- Closes the end of a push tube that holds a spring-loaded shock absorber, and guides the rod that comes out of it.
- Datum: the tube's end face, depths inward.
- Tube: thread M22 x 1, 4 mm deep, then a relief of 2 mm, then a shoulder at 6 mm where the bore narrows to 20.3 mm.
- Rod: steel neck of 12.96 mm, sliding up to 1 mm at each hard step, with some side load. Its eye swells out above the tube, so nothing may stand proud of the end face.
- Piston: 20.2 mm across; springs press it against this part's inner face with 1.1 kN. When the rod pulls, another 3.2 kN comes on top.
- The part must end at the same depth every time, since that sets the spring's preload.
- 5 a year; greased, dry surroundings.

This is a nut and a plain bearing in one. Phosphor bronze slides well on the steel neck and is strong enough for the thread. The bore of 13 mm leaves 0.04 mm of play, so the rod is guided without a separate bush.

The plug is 6 mm long and is run down until it meets the tube's shoulder. Shoulder and length then fix the piston's stop, whatever the tightening torque, and the outer face ends flush with the tube. Thread lock, on threads wiped free of grease, keeps it there: a third of a turn back would give away the 0.3 mm by which the springs are preloaded.

The worst load is 1.1 + 3.2 = 4.3 kN. About 3.4 mm of thread is engaged after the chamfer. Counting half of its cylinder, π x 21 x 3.4 / 2 = 112 mm², the shear stress is 38 MPa. The piston's face presses with 4,300 / 157 = 27 MPa.

A hexagon would stand out toward the eye. Two blind holes of 2 mm on a 17 mm circle take a pin spanner instead.

The part in OpenSCAD (millimetres):

```openscad
// Absorber plug. z = 0 is the axis of the rod's eye, 11 mm outside the tube's end face, and z points out of the tube.

$fn = 96;
eps = 0.01;

SPANNER_HOLE = [2, 3];
SPANNER_CIRCLE = 17;
TUBE_TOP = -11;
PLUG_THREAD = 22;
PLUG_LENGTH = 6;
PLUG_Z = TUBE_TOP - PLUG_LENGTH;
EYE_NECK = 13;

// diameter, z and chamfer of each corner
PLUG = [
    [EYE_NECK, PLUG_Z, 0.3],
    [PLUG_THREAD, PLUG_Z, 0.5],
    [PLUG_THREAD, TUBE_TOP, 0.6],
    [EYE_NECK, TUBE_TOP, 0.3]
];

// The radius and z of each corner of a half section, with its chamfers cut.
function corners(section) =
    let (n = len(section), points = [for (c = section) [c[0] / 2, c[1]]])
    [
        for (k = [0 : n - 1])
            for (q = [points[(k + n - 1) % n], points[(k + 1) % n]])
                points[k] + (q - points[k]) * section[k][2] / norm(q - points[k])
    ];

function drill_point(d) = d / 2 / tan(59);

// A blind hole from z = 0 down, with the drill's point.
module drilled(d, depth) {
    rotate_extrude()
        polygon([
            [0, -depth - drill_point(d)],
            [d / 2, -depth],
            [d / 2, eps],
            [0, eps]
        ]);
}

module plug() {
    difference() {
        rotate_extrude()
            polygon(corners(PLUG));
        for (a = [0, 180])
            rotate([0, 0, a])
                translate([SPANNER_CIRCLE / 2, 0, TUBE_TOP])
                    drilled(SPANNER_HOLE[0], SPANNER_HOLE[1]);
    }
}

plug();
```
